Behind the rover's body a cross bar swings on an upright pin and evens out the two suspension beams. Design the bearing between bar and pin.

- Bar: 25.4 thick, aluminium, bored 28. It weighs about 4.5 kg.
- Pin: 19.95 across, steel.
- The pin's bracket has two ears, 29.8 apart, one above and one below the bar. The bar must not rub on them.

The bar pushes sideways on the pin with up to 2.6 kN, and swings ±6°, slowly and often. The two links that load the bar sit on top of it, so this push acts 31.7 above the bar's middle. Play here lets the body nod, so keep it small. It stands in the open: water and dust get at it, and nobody will grease it regularly. Two a year.

Slow, short swings under load suit a plain bush better than balls, which would dent their races in one place. Phosphor bronze runs on steel with little grease and stands water. Spread evenly, the load presses with 2600 / (20 × 29.4) = 4.4 MPa. But it acts 31.7 above the bush's middle and tilts it on the pin, which adds 6 × 2600 × 31.7 / (20 × 29.4²) = 28.6 MPa at the ends: 33 MPa in all at the upper one. Phosphor bronze such as CuSn8 bears about 40 MPa in slow swings, so the bush holds with little to spare, and its ends wear first. Grease it at assembly, and check the bar for play once a year.

The length does a second job. At 29.4 the bush stands 2 proud of the bar on each side, so its ends take the bar's weight on the lower ear and keep aluminium off the bracket. Between the ears 0.4 is left.

Outside it is 28.06, for a press fit in the 28 bore, with a tapered lead over the first millimetre. Pressing closes the bore by about 0.035, so it is turned to 20.04 and ends near 20.005. That leaves about 0.05 of play on the pin without reaming afterwards. The bush can also tilt by it, so at the links' height it grows to 0.055 × 31.7 / 14.7 = 0.12.

It is turned from bar in one piece.

The part in FreeCAD (millimetres):

```python
"""Bar bush."""

import FreeCAD as App
import Part
from FreeCAD import Vector

SLIP = 0.04  # the bore is turned so much over the pin's nominal 20
BAR_T = 25.4
BUSH_D = 28
BUSH_L = BAR_T + 4
PIN_D = 20


def spin(section):
    """Revolves a section of (radius, z) about z."""
    points = [Vector(r, 0, z) for r, z in section]
    face = Part.Face(Part.makePolygon(points + points[:1]))
    return face.revolve(Vector(0, 0, 0), Vector(0, 0, 1), 360)


EDGE = 0.5  # lead-in chamfer
BUSH_BORE, BUSH_SEAT = (PIN_D + SLIP) / 2, (BUSH_D + 0.06) / 2  # radii: pressing it in closes the bore by about 0.035
BUSH_SECTION = [(BUSH_BORE, 0), (BUSH_D / 2 - EDGE, 0), (BUSH_SEAT, 1), (BUSH_SEAT, BUSH_L), (PIN_D / 2 + EDGE, BUSH_L), (BUSH_BORE, BUSH_L - EDGE)]

bush = spin(BUSH_SECTION)

result = bush
Part.show(result)
```
